- Covers an open drum of welding wire and leads the wire up to an outlet on the drum's axis. It keeps dust off the coil.
- Drum rim: 514 mm across over the top 12 mm. A lever band clamps the hood's edge to it there.
- Full coil: 495 mm across, its top about 50 mm below the rim.
- Outlet: a stainless tube with a 30 mm spigot, welded into the hood's top on a 40 mm shoulder. The welding wire is live, so a plastic conduit, held in a plastic bush at each end of the tube, keeps it off the metal. The wire enters the lower bush 33 mm below the underside of the hood's top.
- From the coil's edge, the wire may lean at most 45° from upright, or it kinks.
- One person lifts the hood off at each drum change.
- 600 a year.

How steeply the wire runs sets the height. With a flat lid it would leave the coil almost level. A cone 302 mm high puts the entry 50 + 302 − 33 = 319 mm above the coil. The wire then leans by atan(247 / 319) = 38°.

A round cone of this size suits metal spinning. One mandrel is enough for 600 a year, where deep drawing would need a large press tool. The sheet is 1 mm stainless 304, which needs no paint and welds to the stainless outlet. The hood weighs about 3 kg.

The top is a flat 92 mm across with a 31 mm hole, which gives the outlet's shoulder a firm seat. At the bottom the cone ends in a flat step that rests on the drum's rim. A 12 mm skirt follows, 515 mm inside, so it slips over the rim with 0.5 mm all round and gives the clamp band an edge to hold.

The part in FreeCAD (millimetres):

```python
"""Drum hood. Inside of its top on z = 0; it is fitted the other way up."""

import math
import FreeCAD as App
import Part
from FreeCAD import Vector


def outline(corners):
    """A closed wire through corners (x, z, radius), listed anticlockwise."""
    points, arcs = [Vector(x, 0, z) for x, z, _ in corners], []
    for k, (p, (_, _, r)) in enumerate(zip(points, corners)):
        a = (p - points[k - 1]).normalize()
        b = (points[(k + 1) % len(points)] - p).normalize()
        turn = a.getAngle(b)
        leg = r * math.tan(turn / 2)
        middle = p + (b - a).normalize() * (r / math.cos(turn / 2) - r)
        arcs.append((p - a * leg, middle, p + b * leg))
    edges = []
    for arc, following in zip(arcs, arcs[1:] + arcs[:1]):
        if (arc[2] - arc[0]).Length > 1e-5:
            edges.append(Part.Arc(*arc).toShape())
        if (following[0] - arc[2]).Length > 1e-5:
            edges.append(Part.LineSegment(arc[2], following[0]).toShape())
    return Part.Wire(edges)


DRUM_D = 505
HOOD_T, HOOD_HEIGHT, HOOD_SKIRT, HOOD_TOP_D, OUTLET_SPIGOT = 1, 302, 12, 92, 30
HOOD_BORE = DRUM_D + 10
HOOD_MANDREL = [(0, 0, 0), (HOOD_TOP_D / 2, 0, 6), (DRUM_D / 2 - 8, HOOD_HEIGHT, 3), (HOOD_BORE / 2, HOOD_HEIGHT, 3), (HOOD_BORE / 2, HOOD_HEIGHT + HOOD_SKIRT, 0)]

slope = math.atan2(HOOD_HEIGHT, HOOD_MANDREL[2][0] - HOOD_MANDREL[1][0])
shift, hole = HOOD_T * math.tan(slope / 2), OUTLET_SPIGOT / 2 + 0.5
_, (r1, _, a), (r2, z2, b), (r3, _, c), (_, z4, _) = HOOD_MANDREL
outside = [(hole, -HOOD_T, 0), (r1 + shift, -HOOD_T, a + HOOD_T), (r2 + shift, z2 - HOOD_T, b - HOOD_T), (r3 + HOOD_T, z2 - HOOD_T, c + HOOD_T), (r3 + HOOD_T, z4, 0)]
profile = Part.Face(outline(outside + HOOD_MANDREL[:0:-1] + [(hole, 0, 0)]))
hood = profile.revolve(Vector(0, 0, 0), Vector(0, 0, 1), 360)

result = hood
Part.show(result)
```
